The head of a glass lifter swings about an upright pin, 90° to each side. A fork holds it, and this is the fork's lower arm. Yearly need: 150.

Datum is the pin's axis; forward is toward the glass.

- Pin: 24.96 mm in diameter, tight enough not to rattle.
- Front: a flat steel disc of 160 mm diameter stands upright, its rear face 76 mm forward. The arm ends there and carries it. A 10.2 mm hole for a lock pin goes through the disc on the middle line, its centre 2.8 mm below the arm's underside. The pin comes from the front and stops 4.8 mm short of the rear face.
- Behind: a flat wall 28.8 mm back and 32 mm to each side, which the arm must clear through the whole swing.
- Two 8 mm vacuum hoses come straight down through the arm, 54 mm forward and 11 mm each side of the middle.

A full pane pushes the arm back against the pin with 10 kN. The upper arm carries the weight. Expect rain.

The arm is a short strut between disc and pin, so a flat plate is enough. It is laser-cut from 12.7 mm S355, which welds well to the disc.

Round the pin it has a 24 mm radius, which clears the wall by 4.8 mm. It widens to 64 mm at the disc for a longer weld. The seam along the underside leaves out the middle 20 mm, so that no weld runs into the lock pin's hole. When the head is swung right aside, the sloping flank still passes the edge of the wall by about 1.4 mm.

The pin's bore is cut small and reamed to 25 mm after welding, in line with the upper arm, because welding would pull it out of line. Bearing pressure is 10,000 / (25 × 12.7) = 31 MPa.

Two 11 mm holes give the hoses 1.5 mm all round. The section left between and beside them is about 37 × 12.7 mm and sees 21 MPa. Zinc plating follows the welding.

The part in CadQuery (millimetres):

```python
"""Lower yoke plate."""

import math
import cadquery as cq

T13 = 12.7
PIN = 25
SWING_X = 226
INDEX_X = 302
PASSAGE_Y = 11
SPINDLE_HEAD = 10
SPINDLE_X = INDEX_X - SPINDLE_HEAD
ELBOW_RISE = 12

EYE_R = 24
HALF_WIDTH = 32
front = INDEX_X - SWING_X

# where the sides run tangent into the eye
touch = math.atan2(HALF_WIDTH, front) + math.acos(EYE_R / math.hypot(front, HALF_WIDTH))
touch_x, touch_y = EYE_R * math.cos(touch), EYE_R * math.sin(touch)

result = (
    cq.Workplane("XY")
    .moveTo(touch_x, -touch_y)
    .lineTo(front, -HALF_WIDTH)
    .lineTo(front, HALF_WIDTH)
    .lineTo(touch_x, touch_y)
    .threePointArc((-EYE_R, 0), (touch_x, -touch_y))
    .close()
    .pushPoints([(0, 0)])
    .circle(PIN / 2)
    .pushPoints([(SPINDLE_X - SWING_X - ELBOW_RISE, y) for y in (-PASSAGE_Y, PASSAGE_Y)])
    .circle(11 / 2)
    .extrude(T13)
)
```
